- Job: cover the tail end of a chip conveyor's infeed, so that stray chips stay out of the tail, and come off for cleaning.
- Datum: the tail axle; heights are from the casing's underside.
- Side plates: inner faces 587 apart, tops 139 high.
- A bar under the part runs from the axle to 100 behind it, with its top 136 high. It has four M6 threads 40 behind the axle, 80 and 240 to each side of the middle.
- The end plate's face is 97 behind the axle.
- Two fixed ledges, 46 wide with inner edges 495 apart, end 145 ahead of the axle, 128.6 high.
- Two lips, made separately from 3 mm plate, are welded under the part in line with the ledges' inner edges. They run from 144 to 1 ahead of the axle and hang down to 114.6 high, just inside the belt's upright side wings.
- The belt passes below 125 high. Its joining rod, 40 ahead of the axle, must be reached from above once the part is off.
- Chips fall as far back as 130 ahead of the axle.
- Wet with coolant; joints are sealed.
- 200 a year.

The cover must reach from a bar 136 high down to ledges at 128.6, and it has to lift off. I use one 3 mm S235 plate, laser-cut to a U and folded.

- **Mouth.** The cut-out is 495 wide, in line with the ledges, and ends 65 ahead of the axle. Chips that fall 130 ahead therefore still reach the belt, while the joining rod at 40 is covered until the deck comes off.
- **Ramps.** The two arms, 45 wide, drop 7 over their last 80. They lap the ledges by 10, with 0.3 left at their tips for sealant. The arms alone would leave 4 to 11 open above the belt; the lips welded under their inner edges keep chips out there. The bend lies 10 ahead of the mouth's edge, so it crosses only the arms.
- **Top face.** At 136 + 3 = 139 it is level with the side plates.
- **Edges.** A gap of 1 at both sides and at the end plate lets the deck drop in and takes sealant.
- **Holes.** Four of 6.6 match the bar's threads.

CAD program (build123d, mm):

```python
"""Deck. Covers the tail, and ramps down onto the two ledges. It is screwed down on sealant, and comes off to clean the tail and to reach both ends of the joining rod."""

import math
from build123d import *

PLATE = 3
SHEET = 2
WIDTH = 597
SIDE_Y = WIDTH / 2 - SHEET  # outer face of a side plate
INSIDE_Y = SIDE_Y - PLATE
RAIL_Z = 13
PITCH, HEAD_TEETH = 31.75, 9
SLATS = 160
TAIL_PITCHES = 8
ROLLER = 19.05
RUN = (SLATS - (HEAD_TEETH + TAIL_PITCHES) / 2) / 2  # pitches in each straight run
HEAD_R, TAIL_R = (PITCH / 2 / math.sin(math.pi / n) for n in (HEAD_TEETH, TAIL_PITCHES))
RETURN_Z = RAIL_Z + ROLLER / 2
HEAD_X, HEAD_Z = 285, RETURN_Z + HEAD_R
TAIL_X, TAIL_Z = HEAD_X + RUN * PITCH, RETURN_Z + TAIL_R  # the tail axle
RUN_FALL = math.degrees(math.atan2(2 * (HEAD_R - TAIL_R), RUN * PITCH))  # of the upper run, toward the tail
WING_UP = 17
INFEED_X = 1774
INFEED_L = 1016
END_X = INFEED_X + INFEED_L
TROUGH_H = 2 * TAIL_Z  # the tail shell is centred on the axle, so that the cleats sweep it
DECK_BAR_T = 8
DECK_PLAY = 1
DECK_Z = TROUGH_H + DECK_BAR_T  # its underside
DECK_SCREW_X, DECK_SCREWS_Y = 40, (-240, -80, 80, 240)  # from the axle
MOUTH_W = 495
MOUTH_END_X = 2625
RAMP_X = 2535
RAMP_L = 80
SEALANT = 0.3
LEDGE_UP = WING_UP + 2.5
LIP_H = 14
M6_CLEAR = 6.6


def over_run(x, up):
    """The height of a point so far above the rods of the upper run."""
    return HEAD_Z + HEAD_R + up - (x - HEAD_X) * math.tan(math.radians(RUN_FALL))


def folded(corners, t, r=None):
    """Section of a sheet that lies to the left of a line of corners; r is the inside radius of its bends."""
    line = [Vector(c) for c in corners]
    ways = [(b - a).normalized() for a, b in zip(line, line[1:])]
    lefts = [Vector(-w.Y, w.X) for w in ways]
    other = [p + (m + n) * (t / (1 + m.dot(n))) for p, m, n in zip(line, lefts[:1] + lefts, lefts + lefts[-1:])]
    with BuildSketch() as section:
        Polygon(*line, *other[::-1], align=None)
        for k in range(1, len(line) - 1):
            inner, outer = (other[k], line[k]) if ways[k - 1].cross(ways[k]).Z > 0 else (line[k], other[k])
            fillet(section.vertices().sort_by_distance(inner)[0], r or t)
            fillet(section.vertices().sort_by_distance(outer)[0], (r or t) + t)
    return section.sketch


def ramp_line():
    """The deck's underside, from the foot of its ramps to the tail plate; the origin lies on it, over the axle."""
    return [Vector(RAMP_X - TAIL_X, over_run(RAMP_X, LEDGE_UP + PLATE + SEALANT) - DECK_Z), Vector(RAMP_X + RAMP_L - TAIL_X, 0), Vector(END_X - PLATE - DECK_PLAY - TAIL_X, 0)]


with BuildPart() as deck:
    extrude(Plane.XZ * folded(ramp_line(), PLATE), INSIDE_Y - DECK_PLAY, both=True)
    with BuildSketch():
        with Locations((MOUTH_END_X - TAIL_X, 0)):
            RectangleRounded(2 * RAMP_L, MOUTH_W, PLATE, align=(Align.MAX, Align.CENTER))
        with Locations(*[(DECK_SCREW_X, y) for y in DECK_SCREWS_Y]):
            Circle(M6_CLEAR / 2)
    extrude(amount=LIP_H, both=True, mode=Mode.SUBTRACT)

result = deck.part
```
